In a toy car, a size 130 motor lies lengthwise in a wooden box. This plate closes the box at the motor's terminal end and must locate the motor there. All sizes are from the motor's axis.

- The motor's rear boss is 10 mm across and 2.3 mm long, with one flat 3.55 mm below the axis.
- Stalled, the motor twists with 2.5 N mm, and its worm pushes it against this plate with about 3 N.
- The box walls' inner faces are 20.6 mm apart. Each has a slot of 6.92 x 2.92 mm, upright and centred at axis height.
- The deck lies 7.8 mm below. The walls end 7.8 mm above.
- A child pushes it together without glue, and the motor must come out again for replacement.
- 50,000 a year.

The boss already has a flat, so the plate can both centre the motor and stop it from turning, with no clamp or screw.

The hole is a D: 10.2 mm across, with its flat 3.65 mm below the axis, 0.1 mm from the boss's. The twist of 2.5 N mm lands at the end of the flat, 3.5 mm out, as 0.7 N. Plywood 3 mm thick carries that easily, and the 2.3 mm boss stays within its thickness.

The plate fills the box, 20.6 x 15.6 mm, which leaves 2.7 mm of wood above the hole. A 7 mm tab on each side, slit twice so that it springs, presses into the wall and can be pulled out again.

It is laser cut, and the D costs no more work than a round hole.

The part in FreeCAD (millimetres):

```python
"""Motor front plate. The origin is at the middle of its lower edge, on the deck; y points up, and the motor's axis is at y = 7.8."""

import math
import FreeCAD as App
import Part
from FreeCAD import Vector

PLY = 3  # a pale plywood such as basswood; set to each batch's measured thickness, which all slots follow
KERF = 0.15  # a slit is one pass of the beam
PLATE_TAB = 7
TAB_LEAD = 0.3  # chamfer on a tab's corners
SLIT_ROOT = 1.5  # slits reach this far into the plate, so that a tab's fingers spring
TAB_SLITS = {PLATE_TAB: (-1.3, 1.3)}
BOX_GAP = 20.6
BOX_H = 15.6
MOTOR_H = BOX_H / 2
BOSS_PLAY = 0.2
BOSS_D = 10
BOSS_FLAT = 3.55


def mirrored(half):
    """The corners of a left-right symmetric outline from those of its right half."""
    return [*half, *[(-x, *rest) for x, *rest in reversed(half)]]


def placed(shape, x, y, turn):
    """The shape turned about the origin, then moved to (x, y)."""
    placement = App.Placement(Vector(x, y, 0), App.Rotation(Vector(0, 0, 1), turn))
    return shape.transformed(placement.toMatrix())


def tabs(places):
    """Tabs from (x, y, turn, length): each stands on its point, and points up before it is turned."""
    shapes = []
    for x, y, turn, length in places:
        half = length / 2
        corners = mirrored([(half, 0), (half, PLY - TAB_LEAD), (half - TAB_LEAD, PLY)])
        points = [Vector(px, py, 0) for px, py in corners]
        tab = Part.Face(Part.makePolygon(points + points[:1])).extrude(Vector(0, 0, PLY))
        shapes.append(placed(tab, x, y, turn))
    return shapes


def tab_slits(places):
    """The slits of those tabs, each from its root outward."""
    return [placed(Part.makeBox(KERF, SLIT_ROOT + PLY + KERF, PLY, Vector(at - KERF / 2, -SLIT_ROOT - KERF / 2, 0)), x, y, turn)
            for x, y, turn, length in places for at in TAB_SLITS[length]]


MOTOR_PLATE_TABS = [(side * BOX_GAP / 2, BOX_H / 2, -90 * side, PLATE_TAB) for side in (-1, 1)]
slits = tab_slits(MOTOR_PLATE_TABS)

plate = Part.makeBox(BOX_GAP, BOX_H, PLY, Vector(-BOX_GAP / 2, 0, 0))
plate = plate.multiFuse(tabs(MOTOR_PLATE_TABS)).removeSplitter()

# the 130 motor's flatted rear boss keeps the can from turning
boss_r = (BOSS_D + BOSS_PLAY) / 2
flat = BOSS_FLAT + BOSS_PLAY / 2
flat_x = math.sqrt(boss_r**2 - flat**2)
right = Vector(flat_x, MOTOR_H - flat, 0)
left = Vector(-flat_x, MOTOR_H - flat, 0)
outline = Part.Wire([
    Part.Arc(right, Vector(0, MOTOR_H + boss_r, 0), left).toShape(),
    Part.LineSegment(left, right).toShape(),
])
boss = Part.Face(outline).extrude(Vector(0, 0, PLY))

plate = plate.cut([boss, *slits])

result = plate.removeSplitter()
Part.show(result)
```
